Small fixings hang the plastic covers on a delivery vehicle's frame. The covers come off for service, so each needs a screw at the frame and no screw through the face of the cover that it holds.

- Eight places: a level steel beam ends 17 to 20 mm short of the cover. An M6 thread in its underside lies 40 mm from the cover's inner face. The cover is 3 mm ABS, flat here, and reaches 21 mm above the beam's underside.
- Two places: the same 40 mm, but the screw joins a second cover at right angles, with a nut behind.
- Somebody who pulls at a cover may load one fixing with 100 N, square to the cover.
- Rain, salt, −20 to 50 °C.
- 200 a year; one piece for all places.

As no screw may pass through that face, the cover's side is bonded and the frame's side screwed. That makes an angle of two legs. I cut it from 3 mm 5052 sheet and fold it once; it won't rust behind the adhesive.

The screwed leg has a 6.6 mm hole 40 mm from the bonded face, and runs on 12 mm past it. The bonded leg rises 24 mm in all, with a flat of 18 × 30 mm. It stands in the gap beside the beam, where the cover still has its flat edge. Its top is level with that edge, so all 18 mm of the flat's height are bonded there.

A pull of 100 N acts about 13.5 mm from the screwed leg and bends it with 1.35 Nm. At the hole a width of 23.4 mm is left, with a section modulus of 23.4 × 3² / 6 = 35.1 mm³, so the stress is 38 MPa, about a fifth of the 190 MPa that the sheet bears. At the two corners, though, a pull at the second cover acts on the screw, 38.5 mm from the middle of the bonded leg, and can bend that leg's foot with 3.85 Nm. That sets the sheet's thickness. In 2 mm sheet the foot's 30 mm would have only 20 mm³ against 3.9 Nm, so the stress would be 195 MPa, and it could yield. In 3 mm sheet they have 45 mm³, and the stress is 3850 / 45 = 86 MPa, under half of what the sheet bears. The free corners of the screwed leg are rounded by 5 mm for the fitters' hands.

The part in FreeCAD (millimetres):

```python
"""Skirt bracket. The cover's inner face lies on x = 0 and the beam's underside on z = 3, with z up."""

import math
import FreeCAD as App
import Part
from FreeCAD import Vector

CLEAR = {3: 3.4, 4: 4.5, 5: 5.5, 6: 6.6, 8: 9, 10: 11, 12: 13}  # ISO 273 clearance holes

BRACKET_T = 3  # for a pull at the second cover, which bends the bonded leg's foot
BRACKET_REACH = 40
leg = 18
hole = CLEAR[6]
reach = BRACKET_REACH
width = 30

t, half = BRACKET_T, width / 2
root = -2 * t
tip = -reach - 12
top = 2 * t + leg


def at(x, z):
    """A point of the side profile, on the plane y = -half."""
    return Vector(x, -half, z)


def bend(r):
    """A quarter arc of radius r about the bend's axis, from the plate to the leg."""
    s = r * math.sin(math.radians(45))
    return Part.Arc(at(root, 2 * t - r), at(root + s, 2 * t - s), at(root + r, 2 * t)).toShape()


profile = Part.Wire([
    Part.LineSegment(at(tip, 0), at(root, 0)).toShape(),
    bend(2 * t),
    Part.LineSegment(at(0, 2 * t), at(0, top)).toShape(),
    Part.LineSegment(at(0, top), at(-t, top)).toShape(),
    Part.LineSegment(at(-t, top), at(-t, 2 * t)).toShape(),
    bend(t),
    Part.LineSegment(at(root, t), at(tip, t)).toShape(),
    Part.LineSegment(at(tip, t), at(tip, 0)).toShape(),
])
bracket = Part.Face(profile).extrude(Vector(0, width, 0))

corners = [e for e in bracket.Edges
           if abs(e.CenterOfMass.x - tip) < 1e-4 and abs(e.Length - t) < 1e-4]
bracket = bracket.makeFillet(5, corners)
bracket = bracket.cut(Part.makeCylinder(hole / 2, t + 2, Vector(-reach, 0, -1)))

result = bracket
Part.show(result)
```
